The tachometer at the back of a servo motor needs a lid that also serves as the standard mounting face for encoders. Depths run rearward from its seat in the tachometer housing.

In front, the housing has a 122 mm bore, 5 deep, and four M4 threads, 10 deep, on a 106 circle at 0° and 90°. Wires behind the board reach 8.4 mm past the datum.

At the back, feedback units need a 94 H7 register, 3 deep, and four M5 threads on a 102 circle at 45°. They bring a 120 mm flange with a gasket that covers the face outside the register. The motor's 10 mm shaft end passes through and ends 65 deep; at least 20 of it must stand out.

The units weigh about 1 kg. IP65. 2,000 a year.

A hollow lid with bosses inside and two accurate registers is a natural die casting, in A380, with both registers turned afterwards.

It is 38 long, so 27 mm of shaft stands out, through a 30 mm hole. The wall is about 4.5 thick and tapers outside from 124 to 122 for draft. In front, a 121.96 spigot carries a 1.5 mm O-ring.

Screws through the full length would be long and thin. Instead, 9 mm pockets are cored from the back to within 8 mm of the seat, and M4 x 16 screws do. These pockets open inside the 120 mm circle, where the feedback unit's gasket covers them, so they need no seals of their own.

The M5 threads are 11 deep in bosses on the inside of the rear wall. They stay blind, so coolant cannot follow the screws in.

CAD program (build123d, mm):

```python
"""Tacho cover."""

from math import radians, tan
from build123d import *

SPIGOT_PLAY = 0.04
LEAD_IN, STOCK, DRAFT = 0.5, 0.6, 1.5
PITCH = {2.5: 0.45, 3: 0.5, 4: 0.7, 5: 0.8, 8: 1.25, 12: 1.75}
CLEAR = {2.5: 2.9, 3: 3.4, 4: 4.5, 5: 5.5, 8: 9}
DRILL_POINT = 118
PILOT_PIN = {4: (3.1, 8), 5: (4, 10.5)}  # cored ahead of the tap drill: diameter, depth
BIG_CORD, SMALL_CORD = 2, 1.5
BOSS_D, BOSS_CIRCLE, RECESS_L = 10, 106, 5
COVER_D, COVER_END_D, COVER_L, COVER_SPIGOT = 124, 122, 38, 122
COVER_SCREW_SEAT = 8
ADAPTER_REGISTER, ADAPTER_CIRCLE = 94, 102


def half_section(*points):
    """Corners (radius, z); a third number rounds the corner."""
    with BuildSketch(Plane.XZ) as section:
        Polygon(*[point[:2] for point in points], align=None)
        for r, z, corner in (point for point in points if len(point) > 2):
            fillet(section.vertices().sort_by_distance((r, z))[0], corner)
    return section.sketch


def band(inner, outer, z0, z1, corner=0):
    """Half section of a plain ring."""
    with BuildSketch(Plane.XZ) as section:
        with Locations(((inner + outer) / 2, (z0 + z1) / 2)):
            Rectangle(outer - inner, abs(z1 - z0))
        if corner:
            fillet(section.vertices(), corner)
    return section.sketch


def facing_rear(z):
    return Plane((0, 0, z), x_dir=(1, 0, 0), z_dir=(0, 0, -1))


def cord_groove(diameter, middle, cord):
    """Floor, rim and flanks of the groove for an O-ring in a spigot: 20% squeeze, 75% fill."""
    width = 2.7 if cord == BIG_CORD else 2
    return diameter / 2 - 0.8 * cord, diameter / 2 + 1, middle - width / 2, middle + width / 2


def tap_drill(size, depth, pitch=None):
    """Diameter and full depth of the core hole under a thread."""
    pitch = pitch or PITCH[size]
    return round(size - pitch, 2), round(depth + 2 * pitch, 1)


class TappedHole(BasePartObject):
    """A thread at its major diameter, with the core hole and the drill's point below it."""

    def __init__(self, size, depth, pitch=None):
        core, drilled = tap_drill(size, depth, pitch)
        point = core / 2 / tan(radians(DRILL_POINT / 2))
        section = half_section((0, 0), (size / 2, 0), (size / 2, -depth), (core / 2, -depth), (core / 2, -drilled), (0, -drilled - point))
        super().__init__(Solid.revolve(section.face(), 360, Axis.Z), mode=Mode.SUBTRACT)


class CoredHole(BasePartObject):
    """What a tapered pin of the die leaves."""

    def __init__(self, diameter, depth):
        tip = diameter / 2 - depth * tan(radians(DRAFT))
        super().__init__(Solid.make_cone(diameter / 2, tip, depth, facing_rear(0)), mode=Mode.SUBTRACT)


BOSS_THREAD = 11
COVER_SPIGOT_R, COVER_FLOOR, COVER_REGISTER_L, COVER_THROAT = (COVER_SPIGOT - SPIGOT_PLAY) / 2, 7 - COVER_L, 3, 15
COVER_FRONT = [(ADAPTER_CIRCLE / 2 - 7, 0), (COVER_SPIGOT_R - 0.3, 0), (COVER_SPIGOT_R, -0.3), (COVER_SPIGOT_R, -RECESS_L - 0.2), (COVER_D / 2 + 1, -RECESS_L - 0.2)]
COVER_REGISTER = [(ADAPTER_REGISTER / 2 + LEAD_IN, -COVER_L), (ADAPTER_REGISTER / 2, LEAD_IN - COVER_L), (ADAPTER_REGISTER / 2, COVER_REGISTER_L - COVER_L), (COVER_THROAT - 1, COVER_REGISTER_L - COVER_L)]
COVER_GROOVE = cord_groove(COVER_SPIGOT, -RECESS_L / 2, SMALL_CORD)


def tacho_cover_casting():
    k, register = STOCK, ADAPTER_REGISTER / 2
    with BuildPart() as casting:
        revolve(half_section(
            (57.5, k), (COVER_D / 2 + 0.15, k), (COVER_END_D / 2, -COVER_L - k), (register - k, -COVER_L - k), (register - k - 0.2, COVER_REGISTER_L - COVER_L - k),
            (COVER_THROAT, COVER_REGISTER_L - COVER_L - k), (COVER_THROAT + 0.3, COVER_FLOOR), (register + 1, COVER_FLOOR, 2), (register + 4, COVER_FLOOR - 3, 2), (56.5, COVER_FLOOR - 3, 1.5)), Axis.Z)
        with BuildSketch(Plane.XY.offset(COVER_FLOOR - 3.5)), PolarLocations(BOSS_CIRCLE / 2, 4):
            Circle(7)
        extrude(amount=k - COVER_FLOOR + 3.5, taper=DRAFT)
        with BuildSketch(Plane.XY.offset(COVER_FLOOR - 3.5)), PolarLocations(ADAPTER_CIRCLE / 2 + 1.5, 4, 45):
            SlotOverall(BOSS_D + 3.6, BOSS_D + 0.6)
        extrude(amount=12, taper=2)
        with Locations(facing_rear(-COVER_L - k)), PolarLocations(ADAPTER_CIRCLE / 2, 4, 45):
            CoredHole(*PILOT_PIN[5])
        with Locations(facing_rear(-COVER_L - k)), PolarLocations(BOSS_CIRCLE / 2, 4):
            CoredHole(9, COVER_L + k - COVER_SCREW_SEAT)
        with Locations((0, 0, k)), PolarLocations(BOSS_CIRCLE / 2, 4):
            CoredHole(CLEAR[4] - 0.3, COVER_SCREW_SEAT - 1)
    return casting.part


with BuildPart() as cover:
    add(tacho_cover_casting())
    revolve(half_section((COVER_THROAT - 1, 0), *COVER_FRONT[1:], (COVER_FRONT[-1][0], -COVER_L), *COVER_REGISTER), Axis.Z, mode=Mode.INTERSECT)
    revolve(band(*COVER_GROOVE), Axis.Z, mode=Mode.SUBTRACT)
    with PolarLocations(BOSS_CIRCLE / 2, 4):
        Hole(CLEAR[4] / 2, COVER_SCREW_SEAT + 1)
    with Locations(facing_rear(-COVER_L)), PolarLocations(ADAPTER_CIRCLE / 2, 4, 45):
        TappedHole(5, BOSS_THREAD)

result = cover.part
```
